Please design the upright of a welded stand for a robot arm. It joins a floor plate, 600 mm square and 20 thick, to a top plate, 343 mm square and 22 thick. The inner faces of the plates are 858 mm apart. Both plates have a central 240 mm hole, which must stay open. The arm is held by four M16 screws in the top plate, on a 290 mm square, and these must stay reachable. Four gussets will be welded between upright and floor plate, on the diagonals.

The arm puts a bending moment of up to 3,600 N m on the top, in any direction, and a twist of 7.7 kN m if it runs into its stop. Under the bending moment the top may tilt by no more than 0.2 mrad. It stands indoors and is painted with the rest of the stand. We need 1,000 a year.

Stiffness decides this part, not strength. The moment can come from any side, so a round pipe suits it. It also needs only a saw cut at each end before welding.

I take S235 pipe, 323.9 across with an 8 mm wall. Its second moment of area is 99.1 × 10⁶ mm⁴, so the top tilts by 3.6 × 10⁶ × 858 / (210,000 × 99.1 × 10⁶) = 0.15 mrad. A 219 × 8 pipe would tilt by 0.50 mrad and fail. Bending stress is only 6 MPa, and the stop's twist adds a shear of about 6 MPa.

The diameter also fits the plates. It leaves about 9.5 mm outside the pipe at the middle of each side of the top plate for the weld, and the 307.9 mm bore clears the 240 holes. The M16 holes lie 205 mm from the centre, outside the pipe. The length is 858 mm, cut square.

The odd diameter is that of a standard pipe. A round 320 is not stocked, and could not simply be sawn to length. The gussets' designer is asked to set their inner edges 162 mm from the centre, 2 mm further out than a 320 pipe would have them.

The model, in FreeCAD:

```python
"""Column."""

import FreeCAD as App
import Part
from FreeCAD import Vector

PEDESTAL_H = 900
COLUMN_D, COLUMN_WALL = 323.9, 8  # a standard pipe
FLOOR_PLATE_T = 20
TOP_PLATE_T = 22


def disc(d, z0, z1):
    return Part.makeCylinder(d / 2, z1 - z0, Vector(0, 0, z0))


COLUMN_H = PEDESTAL_H - FLOOR_PLATE_T - TOP_PLATE_T

column = disc(COLUMN_D, 0, COLUMN_H)
column = column.cut(disc(COLUMN_D - 2 * COLUMN_WALL, 0, COLUMN_H))

result = column
Part.show(result)
```
